The upper skin of a drone's inner wing is plastic, 0.75 mm thick. Between the spar and the next support it is 107 mm wide at the root, and the sun would make it ripple. Two straight stiffeners under it, on each side of the aircraft, are to divide that width. One design should serve all four places.

- Datum: x from the centre line, y aft from the nose.
- First line: from x 217, y 380 to x 455, y 467. Second line: from x 217, y 415 to x 455, y 495.
- Ribs, 1.5 mm thick, stand at x 217, 295, 372 and 455. They can be notched up to 5 mm deep.
- The outer end must be held in the last rib but not pass its outer face; a servo hatch lies beyond. The inner end may pass its rib by 10 mm.
- Glued to skin and ribs. Mass matters.
- 40 a year.

What counts is stiffness square to the skin for little mass. Spruce strip has it, glues well and needs only sawing to length.

The section is 2 x 4 mm, standing on edge. Upright, its second moment is 2 x 4³/12 = 10.7 mm⁴; lying flat it would be 2.7 mm⁴, a quarter. The 4 mm height stays within the 5 mm that the ribs can spare.

The two lines measure 253 and 251 mm between the middles of the end ribs. I cut every piece to 257 mm. With its outer end inside the last rib's thickness, the inner end passes the first rib by a few millimetres on either line. One length then serves all four places, and no piece can be fitted in the wrong one.

The ends are square and there are no holes or notches: the ribs carry the notches.

CAD program (CadQuery, mm):

```python
"""Inner stringer. The origin is the middle of its outer end, in the rib at x 455 of the aircraft; X runs inboard along the strip, Z up through its 4 mm height."""

import cadquery as cq

STRINGER_L = 257
STRINGER_W, STRINGER_H = 2, 4

result = cq.Workplane("XY").box(STRINGER_L, STRINGER_W, STRINGER_H, centered=(False, True, True))
```
